Two of these carry a vehicle's touch bumper and let it slide in by 100 mm. Datums are the front face of a cross beam and the road. The beam is 100 mm deep, and its underside is 620 mm up. The bumper's inner face is 650 mm ahead, from 419 to 581 mm up, with 14 mm bends. Two fixed rollers of 35 mm guide the arm, 520 mm up, one 110 mm ahead and one 250 mm behind the datum. Side rollers touch it between 467 and 480 mm. An 18 mm switch, 85 mm behind and 520 mm up, must be covered at rest and free within 25 mm of travel. A spring with a 52 mm bore stands on the beam 724 mm up, 154 mm long at rest. A panel slot ends at 770 mm. The bumper weighs 54 kg in all and must move easily. 160 a year, outdoors.

All functions lie in one upright plane, so a single 10 mm plate of S355, cut by laser, does the work of guide, stop and spring seat.

The roller slots are 36 mm high and 138 mm long. At rest their ends lie on the rollers and hold the bumper out; going in, they leave 3 mm beyond the 100 mm. A heel, 46 mm high, meets the beam first. A third slot starts 13 mm past the switch's centre, so the switch is clear after 13 + 9 = 22 mm.

The tail is 590 mm high at the top and passes 30 mm under the beam. Below the slots 53 mm of plate remain as a track for the side rollers. A horn rises to 762 mm, and its 48 mm tongue enters the spring by 30 mm. The front end is 449 to 565 mm high and stays clear of the bumper's bends. A large window near the front saves weight that the springs would have to hold. Its upper rear corner lies at 590 mm, which leaves 30 mm of plate above the window. With that corner at 690 mm the window would break out through the plate's upper edge over a length of 86 mm, and only the 36 mm strip below it would carry the bumper. The lower corner costs 1 kg an arm, and the bumper weighs 56 kg instead of the brief's 54. To hold it out as firmly, each spring must press with 104 x 56 / 54 = 108 N at rest instead of 104 N. At 0.89 N/mm that takes 4 mm more free length, which is asked of the spring's designer.

CAD program (OpenSCAD, mm):

```openscad
// Bumper arm. Runs on two rollers in its slots; its heel lands on the cross beam at the end of the travel.
//
// Stations count from the middle of the vehicle toward its end, along -y; the beam's front face is at 7070. z is up from the road.

$fn = 96;

POST = 200;
JACK_AT = 6870;
CROSS_AT = JACK_AT + POST / 2;  // back of the cross beam
CROSS_W = 100;
CROSS_FACE = CROSS_AT + CROSS_W;
ARM_SLOT_TOP = 770;
BUMPER_FACE = 7720;
BUMPER_Z = [419, 581];
BUMPER_BACK = [1132, -7530, 602];
BUMPER_ARM_T = 10;
ARM_WINDOW = [[7335, 485, 15], [7600, 485, 15], [7600, 530, 15], [7335, 590, 15]];  // leaves 30 of plate above it
LUG_ENDS = [6775, 7230];
// stations and height of the fixed rollers, and the travel
BUMPER_PINS = [6820, 7180];
BUMPER_PIN_Z = 520;
BUMPER_TRAVEL = 100;
TRACK_ROLLER = [35, 18, 16, 32.5];
GUIDE_SLOT = 36;
SPRING_Z = 724;
SPRING_L = 154;
SPRING_CORE = 48;
HEEL_Z = [640, 686];
TRIP_AT = [6985, BUMPER_PIN_Z];
TRIP_LAP = 13;

tail = LUG_ENDS[0];
horn = CROSS_FACE + SPRING_L;
heel = CROSS_FACE + BUMPER_TRAVEL;
low = BUMPER_Z[0] + 30;
high = BUMPER_Z[1] - 16;
tongue = SPRING_CORE / 2;
run = BUMPER_TRAVEL + 3;

function unit(v) = v / norm(v);
function xy(c) = [c[0], c[1]];

// Points of the arc that rounds corner p between its neighbours
function arc(before, p, after, r) =
    let (
        a = unit(before - p),
        b = unit(after - p),
        angle = acos(a * b),
        centre = p + unit(a + b) * r / sin(angle / 2),
        from = p + a * r / tan(angle / 2) - centre,
        start = atan2(from[1], from[0]),
        sweep = (180 - angle) * sign(a[1] * b[0] - a[0] * b[1]),
        steps = ceil($fn * abs(sweep) / 360)
    )
    [for (k = [0:steps]) centre + r * [cos(start + sweep * k / steps), sin(start + sweep * k / steps)]];

// A polygon; a third number rounds that corner.
module outline(corners) {
    n = len(corners);
    polygon([
        for (i = [0:n - 1])
            each len(corners[i]) > 2
                ? arc(xy(corners[(i + n - 1) % n]), xy(corners[i]), xy(corners[(i + 1) % n]), corners[i][2])
                : [corners[i]]
    ]);
}

module slot(length, width) {
    hull()
        for (side = [-1, 1])
            translate([side * (length - width) / 2, 0])
                circle(d = width);
}

module side_view() {
    difference() {
        outline([
            [tail, low, 10], [BUMPER_FACE, low], [BUMPER_FACE, high],
            [-BUMPER_BACK[1] - 60, high + 25, 30],
            [horn + 70, ARM_SLOT_TOP - 8, 20], [horn, ARM_SLOT_TOP - 8, 6],
            [horn, SPRING_Z + tongue], [horn - 30, SPRING_Z + tongue, 10],
            [horn - 30, SPRING_Z - tongue, 10], [horn, SPRING_Z - tongue],
            [horn, HEEL_Z[1]], [heel, HEEL_Z[1], 5], [heel, HEEL_Z[0], 5],
            [horn, high + 25, 10], [tail, high + 25, 20]
        ]);
        for (station = BUMPER_PINS)
            translate([station + run / 2, BUMPER_PIN_Z])
                slot(run + TRACK_ROLLER[0], GUIDE_SLOT);
        // uncovers the bumper switch
        translate([TRIP_AT[0] + TRIP_LAP, TRIP_AT[1] - GUIDE_SLOT / 2])
            offset(r = 4) offset(delta = -4)
                square([run + 10, GUIDE_SLOT]);
        outline(ARM_WINDOW);
    }
}

// station runs along -y, height along z
rotate([90, 0, -90])
    linear_extrude(height = BUMPER_ARM_T, center = true)
        side_view();
```
